This shaft drives the three plungers of a high-pressure water pump at 1,500 rpm. Positions are measured along its axis from mid-length.

- Three connecting rods at −45, 0 and +45 mm, with a 30 mm stroke, 120° apart. Their big ends are split, 23.6 mm wide and bored 38 mm, with 2.5 mm chamfers.
- Each rod pushes with up to 6.55 kN, two at once and in the same direction. Drive torque is 98 N m.
- Two taper roller bearings, 35 mm bore and 17 mm wide, with their inner faces at ±69 mm.
- Oil seals run on a 35 mm diameter from ±94 to ±102 mm.
- A pulley with a 30 mm bore and an 8 × 7 × 45 mm key fits either end. Its outer face is at 165 mm and the key's middle at 136 mm.
- The shaft is passed into its housing endways through an 88 mm opening.
- Splash oil inside, weather at the ends.
- 1,500 a year.

Two rods pushing together bend the middle pin most: about 360 N m between bearing centres, or 67 MPa on a 38 mm section. I forge the shaft in one piece from 42CrMo4, then turn, harden and grind it. At 1,500 a year a forging die pays, and there are no pressed joints to slip.

The pins are 37.95 mm, for 0.05 mm of running play, and 24 mm wide, which leaves the rods 0.4 mm of side float. Their 2.5 mm fillets ease the stress at the webs and clear the rods' chamfers. The webs are round discs of 76 mm. They enclose the pins, which reach 34 mm from the axis, and pass the 88 mm opening with 6 mm to spare all round.

A 44 mm collar at each side gives the bearing its shoulder. The 35 mm journal runs on under the oil seal and ends in a taper for the seal's lip. The taper runs down to 32 mm over a length of 4 mm, from 103 to 107 mm, and so starts 1 mm beyond the seal. Seal makers ask for 32 mm or less on a 35 mm shaft: a taper that stopped at 33.5 mm would be 1.5 mm too wide there, and its edge could cut the lip.

Both ends have the same keyway, 4 mm deep, and an M8 thread. The thread's mouth is a 60° cone, 12 mm wide at the face, for the shaft to be turned and ground between centres. It is 3.5 mm deep where it meets the thread, of which 11.5 mm remain. A 90° cone 10 mm wide would be only 1 mm deep there, and a 60° centre would bear on the thread's edge.

The model, in OpenSCAD:

```openscad
// Crankshaft. Along z; the journals are m6 in their bearings.

$fn = 96;
eps = 0.01;

LINES = [-45, 0, 45];  // places of the three rods, counted toward -z
PHASES = [120, 0, 240];  // and their crank angles
THROW = 15;
SEAL_LEAD = 3;  // how far the taper at the journal's end drops below 35 mm, on the diameter
SEAL_LEAD_L = 4;  // and its length
RUN = 0.05;
TAP_D = 8;
PITCH = 1.25;
TAP_DEPTH = 15;
TAP_DRILL = 6.8;
BEARING_BORE = 35;
SHAFT_D = 30;
SHAFT_L = 330;
SHAFT_END = 58;
CENTRE_D = 12;
JOURNAL_D = BEARING_BORE + 0.02;
SHAFT_LEAD = 2;
KEY_H = 7;
KEY_L = 45;
KEY_Z = 136;
KEYWAY_W = 7.97;
KEYWAY_DEPTH = 4;
CRANK_PIN_D = 38;
CRANK_PIN_W = 24;
WEB_D = 76;
WEB_Y = 63;
COLLAR_D = 44;
COLLAR_Y = 69;
PIN_R = 2.5;  // fillet of the crank pins, and the chamfer that clears it in the big ends
THROWS = [for (i = [0 : len(LINES) - 1])
    [THROW * cos(PHASES[i]), THROW * sin(PHASES[i]), -LINES[i]]];

end = SHAFT_L / 2;
shoulder = end - SHAFT_END;

// A half section revolved about Z, from [diameter, z] corners.
module turned(points) {
    rotate_extrude()
        polygon([for (p = points) [p[0] / 2, p[1]]]);
}

// A blind thread down from z = 0; the tap drill goes two pitches deeper.
module tapped(point = 140) {
    bottom = TAP_DEPTH + 2 * PITCH;
    turned([[0, eps], [TAP_D, eps], [TAP_D, -TAP_DEPTH], [TAP_DRILL, -TAP_DEPTH],
            [TAP_DRILL, -bottom], [0, -bottom - TAP_DRILL / 2 / tan(point / 2)]]);
}

// A 60 degree cone, for turning and grinding.
module centre() {
    turned([[0, eps], [CENTRE_D, eps], [CENTRE_D, 0], [0, -CENTRE_D / 2 / tan(30)]]);
}

module keyway() {
    translate([SHAFT_D / 2 - KEYWAY_DEPTH, 0, KEY_Z])
        hull()
            for (s = [-1, 1])
                translate([0, 0, s * (KEY_L - KEYWAY_W) / 2])
                    rotate([0, 90, 0])
                        cylinder(d = KEYWAY_W, h = KEY_H);
}

module half() {
    difference() {
        turned([[0, 0], [WEB_D, 0], [WEB_D, WEB_Y], [COLLAR_D, WEB_Y], [COLLAR_D, COLLAR_Y],
                [JOURNAL_D, COLLAR_Y], [JOURNAL_D, shoulder - SEAL_LEAD_L],
                [BEARING_BORE - SEAL_LEAD, shoulder], [SHAFT_D, shoulder],
                [SHAFT_D, end - SHAFT_LEAD], [SHAFT_D - 2 * SHAFT_LEAD, end], [0, end]]);
        translate([0, 0, end]) {
            tapped();
            centre();
        }
        keyway();
    }
}

// The space around a crank pin, rounded where the pin meets the webs.
module ring() {
    inner = (CRANK_PIN_D - RUN) / 2;
    rotate_extrude()
        hull() {
            for (s = [-1, 1])
                translate([inner + PIN_R, s * (CRANK_PIN_W / 2 - PIN_R)])
                    circle(r = PIN_R, $fn = 48);
            translate([inner + PIN_R, -CRANK_PIN_W / 2])
                square([WEB_D - inner - PIN_R, CRANK_PIN_W]);
        }
}

difference() {
    union() {
        half();
        mirror([0, 0, 1]) half();
    }
    for (p = THROWS)
        translate(p) ring();
}
```
